At the back of a servo motor, one plate clamps the shaft's rear bearing and locates the encoder that reads the shaft.

Sizes in mm, from the shaft's axis:
- Housing recess: 68.04 across, bored true to the bearing.
- Bearing's outer ring: 35 across, with a flat land from 30.5 outward, standing 0.15 above the housing. It pushes rearward with up to 286 N.
- Three M3 screws at radius 23, at 30°, 150° and 270°.
- A circlip 21.5 across turns with the shaft and must be fitted through the plate.
- The encoder's carrier has two 1.96 pegs at radius 16.5, at 90° and 270°, and three M2 screws at radius 16, at 60°, 180° and 300°. Pegs and screws reach 2 deep.
- The encoder must sit within about 0.1 of true.
- 20,000 yearly.

The plate is a link in a chain of positions, so its rim and peg holes matter most. I blank it from S235, grind the rim to 68.00 mm, then hold it by that rim while the two peg holes are both drilled and reamed to 2 mm, as a reamer only follows the hole it finds. The play is 0.04 mm in the recess and 0.04 mm at the pegs, inside the 0.1 mm allowed.

A thickness of 2.5 mm gives the M2 screws 2 mm of thread and keeps their tips 0.5 mm off the bearing. The 24 mm bore passes the circlip with 1.25 mm all round and still covers the whole land of the outer ring. The three M3 screws share the bearing's push, 95 N each, through plain 3.4 mm holes; the rim does the locating. Zinc keeps rust off, with the accurate surfaces masked.

The model, in build123d:

```python
"""Retainer."""

import math
from build123d import *

M3_CLEAR = 3.4
RETAINER_R = 23
RETAINER_ANGLE = 30
RETAINER_D = 68
RETAINER_BORE = 24
RETAINER_T = 2.5
POST_R = 16
POST_ANGLE = 60
PEG_D = 2
PEG_R = 16.5
PEG_ANGLE = 90


def polar(radius, angle):
    return radius * math.cos(math.radians(angle)), radius * math.sin(math.radians(angle))


def circle_of(radius, count, first):
    return [polar(radius, first + k * 360 / count) for k in range(count)]


RETAINER_SCREWS = circle_of(RETAINER_R, 3, RETAINER_ANGLE)
POSTS, PEGS = circle_of(POST_R, 3, POST_ANGLE), circle_of(PEG_R, 2, PEG_ANGLE)


def ring(outside, bore, length):
    with BuildPart() as part:
        with BuildSketch():
            Circle(outside / 2)
            Circle(bore / 2, mode=Mode.SUBTRACT)
        extrude(amount=length)
    return part.part


with BuildPart() as retainer:
    add(ring(RETAINER_D, RETAINER_BORE, RETAINER_T))
    with Locations(*RETAINER_SCREWS):
        Hole(M3_CLEAR / 2)
    with Locations(*POSTS):
        Hole(2 / 2)  # M2, through
    with Locations(*PEGS):
        Hole(PEG_D / 2)  # H7

result = retainer.part
```
